At each end of a robot's turn, a slider runs along a 31.75 mm round bar and lands on this part, which stands round the bar against a fixed iron abutment. It must take 36 kN again and again without a permanent set. In a runaway it must absorb 6.2 kJ once and then be replaced; the parts round it bear up to 130 kN. Polyurethane rings, 31 mm inside, 46.5 mm outside and 10 mm long, centre it on the bar at both ends. The abutment's cheeks stand 70 mm apart, and up to 111 mm of length is free where the slider lands. 600 go into new robots each year.

A thin tube suits both duties: it is stiff up to a known load, then folds like a concertina. Mild steel stretches a long way before it tears, so I use annealed S235 tube, sawn square and blackened.

The size is 50.8 mm outside with a 2.6 mm wall, an area of 394 mm². The working 36 kN gives 92 MPa, far below yield. I estimate a folding force of 86 kN over 78 mm of the 108 mm length, or 6.7 kJ, after a first peak of about 130 kN. The target needs an average of 79 kN, so the margin is small. The first peak has no margin at all, as the parts round the sleeve bear 130 kN and S235 may come stronger than its name. A crush test must confirm both the average and the peak before release.

The 45.6 mm bore squeezes the rings by 0.9 mm, which keeps them in place. Folds have 6.9 mm of room inwards to the bar and 9.6 mm outwards to the cheeks.

The part in CadQuery (millimetres):

```python
"""Crush sleeve."""

import cadquery as cq

CRUSH_TUBE = (50.8, 2.6)
CRUSH_LENGTH = 108

size = CRUSH_TUBE
length = CRUSH_LENGTH

result = (
    cq.Workplane("XY")
    .circle(size[0] / 2)
    .circle(size[0] / 2 - size[1])
    .extrude(length)
)
```
